To roll our barbecue cart, the user lifts one end by the outermost slat of a side shelf. That slat needs a place for the hand, without an added handle: the cost won't bear one. 30,000 a year.

It lies across two steel flanges, fixed to each by an M4 countersunk screw, 154 mm either side of its middle. The next slat inward is parallel, and its near edge is 45 mm from this slat's centreline. Outward there is nothing.

Lifting takes about 30 N; allow 50 N. As part of the shelf it must also bear 50 N downward at its middle, with screw heads below the surface. The hand may be gloved, and the cart stands outdoors.

The space for the fingers can come from the gap that is already there. I start from a pine slat, 334 x 48 x 9 mm, and rout a recess 25 mm deep into its inner edge. With the 21 mm gap to the next slat, that opens 46 mm for a gloved hand. The recess is 211 mm long, with corners of 30 mm radius so that no sharp notch starts a crack.

What remains is a strip 23 mm wide, and it sets the strength. 50 N at the middle gives 50 x 308 / 4 = 3,850 N mm over 310 mm³, or 12 MPa, well within clear pine.

The outer edge stays straight, so the shelf's outline is unbroken. The recess ends 61 mm from each end of the slat, well away from the screws. Their 4.5 mm holes are countersunk to 11 mm, which puts the heads 1 mm below the surface.

The part in OpenSCAD (millimetres):

```openscad
// Grip slat.

$fn = 96;

M4_HOLE = 4.5;

SLAT_L = 334;
SLAT_W = 48;
SLAT_T = 9;
SLAT_R = 1;

SLAT_HOLE_Y = 154;
SLAT_SINK_D = 11;

GRIP_L = 212;
GRIP_DEPTH = 25;
GRIP_R = 30;

eps = 0.01;

// Through hole with a 90 degree countersink at the top face
module csk_hole() {
    translate([0, 0, -eps])
        cylinder(h = SLAT_T + 2 * eps, d = M4_HOLE);
    translate([0, 0, SLAT_T - SLAT_SINK_D / 2])
        cylinder(h = SLAT_SINK_D / 2 + eps, r1 = 0, r2 = SLAT_SINK_D / 2 + eps);
}

module slat() {
    difference() {
        translate([0, 0, SLAT_T / 2])
            rotate([90, 0, 0])
                linear_extrude(height = SLAT_L, center = true)
                    offset(r = SLAT_R)
                        square([SLAT_W - 2 * SLAT_R, SLAT_T - 2 * SLAT_R], center = true);

        for (y = [-SLAT_HOLE_Y, SLAT_HOLE_Y])
            translate([0, y, 0])
                csk_hole();
    }
}

module grip() {
    translate([GRIP_DEPTH - SLAT_W / 2 - 3 * GRIP_R / 2, 0, -eps])
        linear_extrude(height = SLAT_T + 2 * eps)
            offset(r = GRIP_R, $fn = 240)
                square([GRIP_R, GRIP_L - 2 * GRIP_R], center = true);
}

difference() {
    slat();
    grip();
}
```
